The flange joins the air cylinder of a swing clamp to its steel head. Positions are across and up from the cylinder's axis, and forward from the cylinder's front face.

- Cylinder: a block 160 mm square, with M12 threads at (±69, ±69) and (±69, 15).
- Head: a rear face 104 mm wide, with M10 threads at (±35, ±50) and 8 mm dowel holes at (±38, -70). On one flank a sensor socket, 19 mm high and level with the axis, stands out to -70 across, from 31 to 75 mm forward. It comes off with its guard, from outside.
- A 40 mm piston rod passes through. Its bush, 53.95 mm in diameter, stands 20 mm forward of the block and must not creep out.
- Cylinder and head must share one axis.
- Load: up to 7.4 kN of thrust either way, plus 30 kg overhung 300 mm behind.
- The cylinder must come off without opening the head.
- Room: 160 mm square, 30 mm long. Weld spatter.
- 300 a year.

The flange goes on the head first, and the cylinder is then bolted to it from the front. So the head's four M10 screws enter from the rear face, sunk 11 mm out of the cylinder's way, with 14 mm of steel under their heads. Thrust gives each 1.85 kN and the overhang about 0.45 kN more.

I mill it from C45 plate, 25 mm thick, and blacken it. At the six M12 screws it is cut down to lugs 10 mm thick. The 12 mm heads then stay below the front face, beside the narrower head, where a key reaches them. Only the screw at (-69, 15) is blocked, by the sensor socket 9 mm in front of its head, so the sensor's guard comes off first. The head stays shut. The pockets have 11 mm corners for the cutter.

A 54 mm bore, 20.5 mm deep, fits over the rod bush and centres the cylinder. It ends in a 44 mm hole, whose lip keeps the bush in and clears the rod. Two 8 mm dowels place the flange on the head. Each side also has an M12 thread.

CAD program (CadQuery, mm):

```python
"""Flange."""

import cadquery as cq

PITCH = {12: 1.75}
CLEAR = {10: 11, 12: 13}
HEAD = {10: 16}
flange_t = 25
rim = 1.5
flange_screws, flange_dowel = [(35, 50), (35, -50)], (38, -70)  # across, up
block = 160
tie_at = 69
mid_screw_y = 15
lug_t = 10
lug_r = 11
side_hole = (10, -4)
rod_bush_d = 54
rod_bush_out = 20
rod_hole = 44


def tapped(body, face, origin, d, deep):
    """A blind thread, with its core drilled three pitches deeper."""
    body = body.faces(face).workplane(origin=origin).hole(d, deep)
    return body.faces(face).workplane(origin=origin).hole(core(d, PITCH[d]), deep + 3 * PITCH[d])


def core(d, pitch):
    return round(d - pitch + 0.01, 1)


ties, mid_screws = [(i * tie_at, j * tie_at) for i in (-1, 1) for j in (-1, 1)], [(-tie_at, mid_screw_y), (tie_at, mid_screw_y)]
flange_holes, flange_dowels = [(i * x, y) for i in (-1, 1) for x, y in flange_screws], [(i * flange_dowel[0], flange_dowel[1]) for i in (-1, 1)]

lug_scale = 1 + lug_r / tie_at
corner_notches = (
    cq.Workplane("XY", origin=(0, 0, lug_t))
    .pushPoints([(x * lug_scale, y * lug_scale) for x, y in ties])
    .rect(4 * lug_r, 4 * lug_r)
    .extrude(flange_t)
    .edges("|Z")
    .fillet(lug_r)
)
mid_notches = (
    cq.Workplane("XY", origin=(0, 0, lug_t))
    .pushPoints([(x * lug_scale, y) for x, y in mid_screws])
    .slot2D(4 * lug_r, 2 * lug_r)
    .extrude(flange_t)
)

p = (
    cq.Workplane("XY")
    .box(block, block, flange_t, centered=(True, True, False))
    .faces(">Z")
    .edges()
    .chamfer(rim)
    .cut(corner_notches)
    .cut(mid_notches)
)

# through holes, from the top
p = p.faces(">Z").workplane(origin=(0, 0, 0)).pushPoints(ties + mid_screws).hole(CLEAR[12])
p = p.faces(">Z").workplane(origin=(0, 0, 0)).hole(rod_hole)
p = p.faces(">Z").workplane(origin=(0, 0, 0)).pushPoints(flange_dowels).hole(8)

# rod bush and flange screws, from below, where y is reversed
p = p.faces("<Z").workplane(origin=(0, 0, 0)).hole(rod_bush_d, rod_bush_out + 0.5)
p = (
    p.faces("<Z")
    .workplane(origin=(0, 0, 0))
    .pushPoints([(x, -y) for x, y in flange_holes])
    .cboreHole(CLEAR[10], HEAD[10] + 1, 11)
)

for side, face in (1, ">X"), (-1, "<X"):
    p = tapped(p, face, (side * block / 2, side_hole[1], side_hole[0]), 12, 14)

result = p
```
